People around a robot must see its state from every side, so a strip of coloured LEDs, 83 mm across and 5 mm wide, runs round the last joint and needs a window that spreads its light and keeps out dust and splashes (IP54). Measured rearward from the tool flange's joint face, the strip lies from 0.25 to 5.25 mm; the 88 mm flange offers a step at −1.5 mm with a 78 mm shoulder to centre on, an 80 mm sensor rim begins at 0, and a steel ring 89.5 mm across closes the rear at 5.5 mm. Hands and cartons may knock it between 0 and 45 °C; the yearly need is 600, and it turns with its neighbours, so nothing rubs.

Polycarbonate, because the ring is knocked by hands and cartons and must let light through; a milky grade hides the separate LEDs. At 600 a year a simple two-part mould serves, since the ring has no undercut.

It is 90 mm across, just proud of both metal neighbours. The wall is 2.5 mm at the flange and 2.3 mm at the rear, which gives draft inside and out. Its 85 mm bore leaves 1 mm round the LED strip. At the front, a 1.3 mm lip turns inward to 78.2 mm. It centres on the flange's shoulder, gives a broad face for adhesive and stays 0.2 mm clear of the sensor.

The rear edge stops 0.15 mm short of the steel ring, so the plastic is never clamped. A step inside that edge leaves 0.75 mm for an O-ring of 1 mm cord, squeezed by 25%.

The model, in build123d:

```python
"""Light ring."""

import math
from functools import cache
from build123d import *

class Sizes:
    """A list of named sizes."""

    def __init__(self, **sizes):
        vars(self).update(sizes)


FLAT_PLAY = 0.06
PITCH = {2: 0.4, 2.5: 0.45, 3: 0.5, 4: 0.7, 5: 0.8, 6: 1, 8: 1.25}
SINK_RUN_OUT = 2.6  # how far a countersink runs on above its head
SCREW_LENGTHS = (4, 5, 6, 8, 10, 12, 16, 20, 25, 30, 35, 40, 45, 50)
FLANGE_GRIP = 34.5
LIGHT_D = 90
LIGHT_BORE = 85
LIGHT_LIP = 1.5
LIGHT_SEAT = 78
LIGHT_CORD = 1  # the O-ring between the light ring and the dark bezel above it, squeezed 25%
BOARD_T = 1.6
SENSOR_BOARD_D = 50
SENSOR_BOARD_PCD = 31
BRACKET_T = 1.5
BRACKET_LIFT = 10
DECK_T = 2.5
BOARD_LIFT = 3.5
HOLDER_PILOT = 1.5
HEAD_L = 15
HEAD_T = 3
HEAD_SCREWS = 11
HEAD_GAP = 0.5


def circle(pcd, angles, z, way=1, start=0):
    """Places on a pitch circle, each with its z out of the face; angles may be a count."""
    if isinstance(angles, int):
        angles = [start + 360 * k / angles for k in range(angles)]
    return [Rot(0, 0, a) * Pos(pcd / 2, 0, z) * Rot(0 if way > 0 else 180, 0, 0) for a in angles]


def radial(r, angle, z):
    """A place on a round wall, with its z outward."""
    return Rot(0, 0, angle) * Pos(r, 0, z) * Rot(0, 90, 0)


def holes(places, d, depth, kind="drill", through=False, sink=0, run_out=SINK_RUN_OUT):
    """Like holes: drilled, reamed, tapped or flat-bottomed; sink is a countersink's diameter."""
    return Sizes(places=places, d=d, depth=depth, kind=kind, through=through, sink=sink, run_out=run_out)


def bolts(places, d, grip, style="Cap", thread=None, length=None):
    """Tapped holes with the screws that clamp grip onto them; thread is the length of a thread that runs right through."""
    length = length or next(n for n in SCREW_LENGTHS if n >= grip + 1.5 * d)
    made = holes(places, d, thread or math.ceil(length - grip + 1.5 * PITCH[d]), "tap", bool(thread))
    made.grip, made.screw, made.heads = grip, (style, d, length), [at * Pos(0, 0, grip) for at in places]
    return made


class Round(float):
    """The radius with which a square corner of an outline is rounded."""


def chamfered(corners):
    """An outline of (r, z) corners; a third number cuts that corner back."""
    points = []
    for before, corner, after in zip([corners[-1], *corners], corners, [*corners[1:], corners[0]]):
        for other in (before, after) if len(corner) > 2 else ():
            share = corner[2] / math.dist(corner[:2], other[:2])
            points.append((corner[0] + (other[0] - corner[0]) * share, corner[1] + (other[1] - corner[1]) * share))
        if len(corner) == 2:
            points.append(corner)
    return points


def half_section(corners):
    """The sketch that a turned piece is revolved from."""
    with BuildSketch(Plane.XZ) as section:
        Polygon(*chamfered([corner[:2] if isinstance(corner[-1], Round) else corner for corner in corners]), align=None)
        for *corner, size in corners:
            if isinstance(size, Round):
                fillet(section.vertices().sort_by_distance(tuple(corner))[0], size)
    return section.sketch


CLAMP_SCREWS = 16
CUP_SCREWS, SPLINE_SCREWS = 8, 16  # the gear maker's bolt circles
GAUGE_L = 3
DOWEL_GRIP = 6
WINDOW_CORNER = 3.2
WINDOW_LEDGE = 0.3
CAP_T = 5
NOSE_L = 6


def module(**sizes):
    """A module's catalogue sizes, and from them its stations along z and its screws."""
    m = Sizes(**sizes)
    m.rim_end = m.sensor_t - 2
    m.ring_end = m.sensor_t + 0.5 + m.web
    m.clamp_h = m.roller[2] / 2  # half the bearing's width, as its maker asks
    m.roller_z = m.ring_end + 0.5 + m.clamp_h
    m.roller_end = m.roller_z + m.roller[2]
    m.cup_z = m.roller_end + m.clamp_h - 2.5
    m.spline_z = m.cup_z + m.cup_length
    m.spline_end = m.spline_z + m.spline_t
    m.nose_z = m.spline_z - NOSE_L
    m.nut_z = m.nose_z - 0.5 - m.tube_seal[2]
    m.barrel_z, m.web_z, m.cap_z = m.spline_end - 3, m.spline_end + 0.6 * m.screw + 0.2, m.spline_end + 1
    m.bulkhead_z = m.spline_end + m.bulkhead_t
    m.front_bearing_z = m.cap_z + CAP_T
    m.stator_z = m.front_bearing_z + m.ball[2]
    m.stator_end = m.stator_z + m.stack + 2 * m.end_turn
    m.rotor_z = m.stator_z + m.end_turn - 0.5
    m.rear_bearing_z, m.barrel_end, m.brake_z = m.stator_end - 2, m.stator_end + 4, m.stator_end + 7.5
    m.seat_z, m.seat_end = m.barrel_end - 2.5, m.brake_z + HOLDER_PILOT
    m.encoder_z = m.brake_z + m.brake_t + 1
    m.track_z = m.encoder_z + 6
    m.holder_z = m.track_z + HEAD_GAP + HEAD_T
    m.board_z = m.holder_z + DECK_T + BOARD_LIFT
    m.bracket_z = m.board_z + BOARD_T + BRACKET_LIFT
    m.tube_d, m.cap_d, m.nose_d = m.tube_bearing[0], m.ball[1] + 18, m.ball[0] - 3
    m.shaft_end_d, m.flats, m.rotor_bore, m.sleeve_d = m.ball[0] - 0.5, m.ball[0] - 2, m.ball[0] + 3, m.ball[0] + 5
    m.plate_r, m.mouth, m.seat_pcd = m.hub_d / 2 + 3, max(m.sensor_d, m.body_d) + 1, (m.stator_d + m.barrel_d) / 2
    m.pad_r = min(m.body_d / 2 + 1, m.mouth / 2 - 0.1)
    m.spoke_root = math.sqrt((m.plate_r + WINDOW_LEDGE + WINDOW_CORNER) ** 2 - (m.spoke_w / 2 + WINDOW_CORNER) ** 2)  # where a spoke's flat flank begins
    m.foil_r, m.leaf_y = math.ceil(max(m.spoke_root + GAUGE_L, SENSOR_BOARD_D / 2) + 4), (m.spoke_w + m.slit_w) / 4
    m.tracks = (m.tube_d / 2 + 6.5, m.tube_d / 2 + 15)  # radii of the output's and the motor's magnetic tracks

    m.outer_clamp = bolts(circle((m.roller[1] + m.body_d) / 2, CLAMP_SCREWS, m.roller_z, -1), m.clamp_screw, m.clamp_t, "Button")
    m.inner_clamp = bolts(circle((m.roller[0] + m.hub_d + 1) / 2, CLAMP_SCREWS, m.roller_end), m.clamp_screw, m.clamp_t, "Button")
    m.cup_screws = bolts(circle(m.cup_pcd, CUP_SCREWS, m.cup_z), m.cup_screw, 4)
    m.spline_screws = bolts(circle(m.spline_pcd, SPLINE_SCREWS, m.spline_z), m.screw, m.spline_t, "Button")
    spots = circle(m.body_pcd, m.count + 2, m.barrel_z)
    m.barrel_screws = bolts(spots[::m.count // 2 + 1], m.body_screw, m.bulkhead_z - m.barrel_z)
    m.housing_screws = bolts([at for k, at in enumerate(spots) if k % (m.count // 2 + 1)], m.body_screw, m.bulkhead_z + m.bulkhead_t - m.barrel_z)
    m.pin = Rot(0, 0, -180 / len(spots)) * spots[m.count // 4]  # one dowel through gear housing, barrel and bulkhead, halfway between two screws
    m.pin_l = DOWEL_GRIP + m.housing_screws.grip - 1
    m.cap_screws = bolts(circle((m.ball[1] + m.cap_d) / 2, 4, m.front_bearing_z, -1, 45), 3, CAP_T, "Countersunk", thread=m.ball[2] - 1)
    m.seat_screws = bolts(circle(m.seat_pcd, 4, m.barrel_end, 1, 15), m.seat_screw, m.seat_end - m.barrel_end)
    m.tongue_screws = bolts(circle(m.seat_pcd, 2, m.seat_end), m.seat_screw, BRACKET_T, thread=m.seat_end - m.barrel_end)
    m.brake_screws = bolts(circle(m.brake_d - 7, 3, m.brake_z, 1, 90), 3, 7, thread=m.brake_z - m.seat_z)
    m.holder_screws = bolts(circle((m.brake_d + 1 + m.holder_d) / 2, 4, m.brake_z, 1, 61), 3, m.holder_z + DECK_T - m.brake_z, "Countersunk", thread=m.brake_z - m.seat_z)
    m.bosses = holes(circle(m.board_pcd, 4, m.board_z, 1, 45), 3, 7, "tap")
    m.heads = [Rot(0, 0, a) * Pos(r - 2.5 + HEAD_L / 2, 0, m.holder_z) for r, a in zip(m.tracks, (270, 90))]
    m.head_screws = bolts([at * Pos(0, side * HEAD_SCREWS / 2) for at in m.heads for side in (-1, 1)], 2, DECK_T, "Countersunk", thread=HEAD_T, length=5)
    m.motor_set, m.output_set = radial(m.flats / 2 - FLAT_PLAY, 90, m.encoder_z + 1.5), radial(m.tube_d / 2, 170, m.track_z + 1.4)  # the tips of the encoder rings' set screws
    m.board_screws = bolts(circle(SENSOR_BOARD_PCD, 2, 0, -1, 90), 2.5, BOARD_T)
    m.lead_hole = radial(m.barrel_d / 2, 180, m.stator_end - m.end_turn / 2)
    m.dowel = circle(m.output_pcd, [45], 0, -1)
    if m.tool:
        m.output_screws = bolts(circle(m.output_pcd, [a + b for a in (0, 90, 180, 270) for b in (-15, 15)], m.rim_end, -1), 4, m.rim_end + FLANGE_GRIP, thread=m.ring_end - m.rim_end, length=45)
        m.rim_screws = bolts(circle(m.output_pcd, 2, m.rim_end, -1, 135), 3, m.rim_end - 3.2, thread=m.ring_end - m.rim_end)
    else:
        m.output_screws = bolts(circle(m.output_pcd, 12, 0), m.screw, m.ring_end)
        m.rim_screws = bolts(circle(m.output_pcd, 2, m.rim_end, 1, 135), m.screw, m.ring_end - m.rim_end, thread=m.rim_end, length=max(n for n in SCREW_LENGTHS if n < m.ring_end))
    return m


WRIST_SIZES = dict(name="Small", size=20, ratio=100, rated=45, peak=50, motor_nm=0.6, kt=0.125, brake_nm=0.6, screw=3, count=8,
                   window_r=30, spoke_w=12, slit_w=3, hub_d=32, web_r=3, roller=(45, 70, 10), clamp_d=82, clamp_t=3.2, clamp_screw=3,
                   cup_d=51, cup_bore=16, cup_pcd=24, cup_screw=5, cup_length=21.5, spline_d=70, spline_pcd=62, spline_t=7.5, body_d=82, body_pcd=76, body_screw=3, pin_d=3, bulkhead_t=5,
                   ball=(20, 32, 7), nut_flats=24, stator_d=60, rotor_d=38, stack=13, end_turn=4, barrel_d=69.5, seat_screw=2.5, brake_d=48, brake_t=12,
                   tube_bearing=(12, 18, 4), tube_seal=(12, 19, 3), holder_d=60, deck_d=69, board_d=78, board_bore=13, board_pcd=54.5, gap_pad=(-27.5, 9, 26))
TOOL = module(tool=True, sensor_d=80, sensor_t=7.5, output_pcd=72, pilot_d=64, hub_lift=6, web=3.5, **WRIST_SIZES)  # the small module, with a narrower output


def light_ring_profile():
    bore, top, floor = LIGHT_BORE / 2, TOOL.rim_end - 0.15, TOOL.rim_end - 0.75 * LIGHT_CORD
    return [(LIGHT_SEAT / 2 + 0.1, -LIGHT_LIP), (LIGHT_D / 2, -LIGHT_LIP), (LIGHT_D / 2 - 0.1, top), (bore + 1.3 * LIGHT_CORD, top), (bore + 1.3 * LIGHT_CORD, floor), (bore + 0.1, floor),
            (bore, -0.2), (LIGHT_SEAT / 2 + 0.1, -0.2)]


@cache
def make_light_ring():
    with BuildPart() as lens:
        revolve(half_section(light_ring_profile()), Axis.Z)
    return lens.part


result = make_light_ring()
```
